A keyboard tray and a screen hang on jointed arms from one vertical steel tube, 35 mm in diameter. Each arm starts with your part, which grips the tube at any height and direction that the fitter chooses.

The arm's first pivot is a hardened 16 mm pin, parallel to the tube, 48 mm from its axis. The pin stands in your part and points up. A bronze washer, 36 mm in diameter, lies round it on the top face, and the next link turns on that. A disc spring under a screw in the pin's top presses the link on the washer, and so pulls the pin upward with 600 N.

The tray is the worse case: 70 N m of tilt at the pin, in any direction, and 130 N down. The tube's wall is 2 mm. The surface is visible, in an office-like workshop. Two in each machine, 120 a year.

The part is a short bar with a round boss at each end, milled from 6061 at 25 mm high and powder coated.

Pin first: it is pressed into a hole reamed 0.02 mm under size. Over 25 mm of depth the tilt presses with 6 × 70,000 / (16 × 25²) = 42 N/mm² at the edges, which aluminium bears. The 40 mm boss carries the whole 36 mm washer.

The tube's boss is 52 mm wide. With a 35.2 mm bore that leaves 8.4 mm of wall, one diameter of thread for two M8 set screws. They sit at the back, 90° apart, and push the tube against the side toward the pivot. Loosening them frees height and direction.

The weakest section runs across the tube's bore: about 76 N m on 16.8 × 25² / 6 = 1,750 mm³ makes 43 N/mm². A 30 mm neck with 6.5 mm fillets joins the bosses.

The part in FreeCAD (millimetres):

```python
"""Collar."""

import math

import FreeCAD as App
import Part
from FreeCAD import Vector

LEAD_IN = 0.5
PRESS = 0.02
POLE_D = 35
COLLAR_D = 52
COLLAR_H = 25
COLLAR_REACH = 48
LINK_BOSS = 40
PIVOT_BUSH = (16, 18, 24, 1)
PIVOT_HOLE = PIVOT_BUSH[0] - PRESS  # grips its pin with 4 kN or more, against the disc spring's 600 N
X = Vector(1, 0, 0)
Y = Vector(0, 1, 0)
Z = Vector(0, 0, 1)


def seat(d, depth, z):
    """A bore with its lead-in."""
    bore = Part.makeCylinder(d / 2, depth - LEAD_IN, Vector(0, 0, z - depth))
    lead_in = Part.makeCone(d / 2, d / 2 + LEAD_IN, LEAD_IN, Vector(0, 0, z - LEAD_IN))
    return bore.fuse(lead_in)


COLLAR_LOCKS = [
    App.Placement(Vector(), App.Rotation(Z, a))
    * App.Placement(Vector(POLE_D / 2 + 8, 0, COLLAR_H / 2), App.Rotation(Y, 90))
    for a in (135, 225)
]


def flank(points):
    """A straight side between two corner fillets."""
    a0, m0, b0, b1, m1, a1 = points
    return [
        Part.Arc(a0, m0, b0).toShape(),
        Part.LineSegment(b0, b1).toShape(),
        Part.Arc(b1, m1, a1).toShape(),
    ]


def bossed_bar(length, d0, d1, width, h):
    r = 6.5
    y = width / 2 + r
    end = X * length
    sides = []
    for side in (-1, 1):
        # centres of the corner fillets
        c0 = Vector(math.sqrt((d0 / 2 + r) ** 2 - y**2), side * y, 0)
        c1 = Vector(length - math.sqrt((d1 / 2 + r) ** 2 - y**2), side * y, 0)
        # where they touch the bosses and the bar
        a0 = c0 * (d0 / 2 / (d0 / 2 + r))
        a1 = end + (c1 - end) * (d1 / 2 / (d1 / 2 + r))
        b0 = Vector(c0.x, side * width / 2, 0)
        b1 = Vector(c1.x, side * width / 2, 0)
        m0 = c0 + (a0 + b0 - c0 * 2).normalize() * r
        m1 = c1 + (a1 + b1 - c1 * 2).normalize() * r
        sides.append([a0, m0, b0, b1, m1, a1])
    low, high = sides
    edges = flank(low)
    edges.append(Part.Arc(low[-1], Vector(length + d1 / 2, 0, 0), high[-1]).toShape())
    edges += flank(high[::-1])
    edges.append(Part.Arc(high[0], Vector(-d0 / 2, 0, 0), low[0]).toShape())
    return Part.Face(Part.Wire(edges)).extrude(Vector(0, 0, h))


collar = bossed_bar(COLLAR_REACH, COLLAR_D, LINK_BOSS, 30, COLLAR_H)
collar = collar.cut(seat(POLE_D + 0.2, COLLAR_H, COLLAR_H))
collar = collar.cut(Part.makeCylinder(PIVOT_HOLE / 2, COLLAR_H, Vector(COLLAR_REACH, 0, 0)))
for lock in COLLAR_LOCKS:
    hole = Part.makeCylinder(8 / 2, 11, Vector(0, 0, 1 - 11))
    collar = collar.cut(hole.transformed(lock.toMatrix()))

result = collar
Part.show(result)
```
